A mobile robot carries a battery pack of 5.3 kg, 220 mm wide, 150 mm long and 110 mm high, which staff slide out lengthways by hand. This part keeps it from lifting or shifting sideways, with up to 12 N to the side when the robot leans. It touches the pack only through three soft pads, 30 × 30 mm and 6 mm thick, which should be squeezed by 0.5 mm: one above and one on each side at half height.

Take the middle of the pack's width, at its underside, as datum, and y = 0 on the line of the pads. The tray's surface is level with the datum and has screw points at x ±140, y ±12. Frame posts begin at x ±152, and a socket on top of the pack begins at y = -37. The space is dry. One is fitted per robot, 1,000 a year.

The pack must slide, so the strap does not clamp it. It is a bridge with 5.5 mm of room on both sides and above: 231 mm between the legs and 115.5 mm under the top. The 6 mm pads fill that room with the wanted 0.5 mm of squeeze.

It is one strip of 1.5 mm DC01, laser-cut, bent four times at an inside radius of 1.5 mm and zinc plated. A width of 50 mm gives the pads a full seat, takes two screws in each foot and stays 12 mm clear of the socket. With 12 N at half height, a leg taken as a free cantilever sees 12 × 55 / 18.8 = 35 MPa at its foot.

The feet end at x ±148, 4 mm short of the posts. Their 5.5 mm holes leave play for M4 screws, so the feet need no tight tolerance. The bends do set the squeeze: a top 0.5 mm too high would leave its pad loose. The 231 mm are therefore held to ±0.5 mm and the 115.5 mm to ±0.3 mm, which is common press-brake work and leaves at least 0.2 mm of squeeze on a pack of nominal size.

The part in CadQuery (millimetres):

```python
"""Battery strap, drawn at its place in the robot: the middle of the pack's underside, on the line of the pads, lies at (0, -140, 99.5)."""

import cadquery as cq

CLEAR = {3: 3.4, 4: 4.5, 5: 5.5, 6: 6.6}
PLATE_T = 5
PLATE_Z = 81
PLATE_TOP = PLATE_Z + PLATE_T
BATTERY = (220, 150, 110)
BATTERY_SHEET = 1.5
STRAP_W = 50
BATTERY_GAP = 5.5
BATTERY_LIFT = 12  # air passes under the tray
BATTERY_FLOOR = PLATE_TOP + BATTERY_LIFT
STRAP_X = 140
STRAP_Y = -140
STRAP_SCREWS = [(side * STRAP_X, STRAP_Y + end * 12) for side in (1, -1) for end in (1, -1)]


def both_sides(half):
    """A symmetric list of corners from one half."""
    return [*half, *((-x, z) for x, z in reversed(half))]


BATTERY_Z = BATTERY_FLOOR + BATTERY_SHEET
BATTERY_TOP = BATTERY_Z + BATTERY[2]
STRAP_END = STRAP_X + 8

leg, top = BATTERY[0] / 2 + BATTERY_GAP, BATTERY_TOP + BATTERY_GAP
near = both_sides([(-STRAP_END, BATTERY_Z), (-leg, BATTERY_Z), (-leg, top)])
far = both_sides([
    (-STRAP_END, BATTERY_Z + BATTERY_SHEET),
    (-leg - BATTERY_SHEET, BATTERY_Z + BATTERY_SHEET),
    (-leg - BATTERY_SHEET, top + BATTERY_SHEET),
])

strap = (
    cq.Workplane("XZ", origin=(0, STRAP_Y + STRAP_W / 2, 0))
    .polyline(near + far[::-1])
    .close()
    .extrude(STRAP_W)
)

# bends, with an inside radius of one thickness
strap = (
    strap.edges("|Y exc (<Z or >Z)")
    .filter(lambda e: abs(e.Center().x) < STRAP_X)
    .fillet(BATTERY_SHEET)
)
strap = (
    strap.edges("|Y and (<Z or >Z)")
    .filter(lambda e: abs(e.Center().x) < STRAP_X)
    .fillet(2 * BATTERY_SHEET)
)

# screw holes in the feet
screws = (
    cq.Workplane("XY", origin=(0, 0, BATTERY_Z))
    .pushPoints(STRAP_SCREWS)
    .circle(CLEAR[5] / 2)
    .extrude(BATTERY_SHEET)
)

result = strap.cut(screws)
```
